- Turns the top plate of a rack carrier: it hangs inside the plate's aluminium flange and is driven from the side.
- Pinion: 20 hardened teeth, module 1.5, 20 degrees, 14 mm wide, ending 1 mm below the flange's face. Its axis is 90 mm from the plate's.
- Flange: a flat face above, with a centring pilot of 123.9 mm. Screws can come down through it.
- Inside: a bearing of 120 mm outside diameter overlaps the gear's height and must stay clear.
- A proximity switch looks up at a radius of 67.5 mm, its face 16 mm below the flange's face. It needs a steel mark within 1 mm once a turn, and nothing else within 2.5 mm.
- Torque at the plate: 80 N m rated, 160 at peak, both ways, 45 deg/s.
- Grease-packed, sheltered from dust. 200 a year.

The centre distance settles the teeth: 2 x 90/1.5 - 20 = 100, a pitch circle of 150 mm. The bore is 124 mm, which fits the pilot and leaves 2 mm round the bearing.

At 160 N m the tooth force is 160/0.075 = 2,130 N. On the 12 mm of face that mesh, this is about 260 MPa at the tooth's root. C45 with induction-hardened teeth bears this and matches the hard pinion.

Only 11 mm of metal lies between bore and tooth roots. Six M5 threads on a radius of 67.5 mm split it, with about 3 mm on either side.

The 13 mm width keeps the lower face 3 mm from the switch. One M4 hole on the same radius takes a button-head screw 2.2 mm high, which passes the switch at 0.8 mm and marks zero.

It is turned from tube, hobbed while clamped on its bore, and tapped soft. The bore is ground last, after hardening.

The model, in build123d:

```python
"""Ring gear. Its lower face is at z = 0, and the flange's face at z = 13."""

import math
from functools import cache
from build123d import *

UP = (0, 0, 1)
SIDES = (1, -1)  # left, right


def ring(radius, count, start=0):
    return around(radius, [start + 360 * k / count for k in range(count)])


def around(radius, angles):
    return [(radius * math.cos(math.radians(a)), radius * math.sin(math.radians(a))) for a in angles]


LEAD_IN = 0.5
MODULE = 1.5
GEAR_TEETH = 100
BACKLASH = 0.06
GEAR_BORE = 124
GEAR_W = 13
GEAR_SCREW_R = 67.5
GEAR_SCREWS, ZERO_AT = ring(GEAR_SCREW_R, 6, 30), (-GEAR_SCREW_R, 0)


def spur_outline(teeth, z):
    """Involute teeth of 20 degrees, the first one on +x."""
    pitch_r = MODULE * teeth / 2
    base_r, tip_r, root_r = pitch_r * math.cos(math.radians(20)), pitch_r + MODULE, pitch_r - 1.25 * MODULE
    involute = lambda r: math.tan(math.acos(base_r / r)) - math.acos(base_r / r)
    half = lambda r: math.degrees((math.pi * MODULE / 2 - BACKLASH) / (2 * pitch_r) + involute(pitch_r) - involute(max(r, base_r)))
    radii = (max(root_r, base_r), pitch_r, tip_r)
    with BuildSketch(Plane.XY.offset(z)) as outline:
        with BuildLine():
            for k in range(teeth):
                a, step = 360 * k / teeth, 360 / teeth
                for s in SIDES:
                    ThreePointArc(*[around(r, [a + s * half(r)])[0] for r in radii])
                    if root_r < base_r:
                        Line(*[around(r, [a + s * half(r)])[0] for r in (root_r, base_r)])
                ThreePointArc(*around(tip_r, [a - half(tip_r), a, a + half(tip_r)]))
                ThreePointArc(*around(root_r, [a + half(root_r), a + step / 2, a + step - half(root_r)]))
        make_face()
    return outline.sketch


@cache
def make_ring_gear():
    with BuildPart() as gear:
        extrude(spur_outline(GEAR_TEETH, 0), amount=GEAR_W, dir=UP)
        Hole(GEAR_BORE / 2)
        chamfer(gear.edges().filter_by(GeomType.CIRCLE).filter_by(lambda e: abs(e.radius - GEAR_BORE / 2) < 0.01), LEAD_IN)
        with Locations(*GEAR_SCREWS):
            Hole(5 / 2)
        with Locations(ZERO_AT):  # a screw head here passes the zero switch at 0.8; the gear stays 3 from it
            Hole(4 / 2)
    return gear.part


result = make_ring_gear()
```
